- Keeps the 380 V terminals of a microswitch, and stray strands of wire, from its earthed steel bracket.
- Datum: midway between the switch's two fixing holes; x along the switch, z up; mm.
- Clamped flat between switch and bracket by M4 screws at x ±12.7.
- Switch body: x ±24.6, from z −12 up.
- Terminals: 8 wide, at x −19, 0 and 19; when wired they reach z 16.
- Bracket: about 36 long, top edge at z 6.5.
- Housing: roof at z 20, nearest end wall at x −27.5.
- −10 to 50 °C, dry.
- 30,000 a year.

A plain sheet is enough: polyester (PET) film, 0.5 mm thick, cut on a steel-rule die. It insulates far beyond 380 V, is stiff enough to stand up unsupported above the bracket, and does not creep much under the screws as a soft sheet would.

It is 53 mm long and runs from z −12 to 16. The lower edge is level with the switch's underside. The upper edge is level with the top of a wired terminal, 9.5 mm above the bracket, so a loose strand has to climb over it to reach steel. At each end it passes the outer terminals by 3.5 mm and still clears the housing's end wall by 1 mm.

The two holes are 4.5 mm, clear of the M4 screws, and the corners are rounded to 3 mm so that they do not catch when the switch is lowered in.

CAD program (CadQuery, mm):

```python
"""Insulator, drawn flat: y here is the brief's z, and the brief's datum lies at (SWITCH_X, SWITCH_Z)."""

import cadquery as cq

CLEAR = {3: 3.4, 4: 4.5, 5: 5.5}  # clearance holes for screws
SWITCH_HOLES = 25.4
SWITCH_X = 38.5
SWITCH_Z = 45.5
INSULATOR_T, INSULATOR_L, INSULATOR_Z = 0.5, 53, (SWITCH_Z - 12, SWITCH_Z + 16)
SWITCH_SCREWS = [(SWITCH_X + s * SWITCH_HOLES / 2, SWITCH_Z) for s in (-1, 1)]

insulator = (
    cq.Workplane("XY")
    .center(SWITCH_X, sum(INSULATOR_Z) / 2)
    .rect(INSULATOR_L, INSULATOR_Z[1] - INSULATOR_Z[0])
    .extrude(INSULATOR_T)
    .edges("|Z")
    .fillet(3)
)
screw_holes = (
    cq.Workplane("XY")
    .pushPoints(SWITCH_SCREWS)
    .circle(CLEAR[4] / 2)
    .extrude(INSULATOR_T)
)

result = insulator.cut(screw_holes)
```
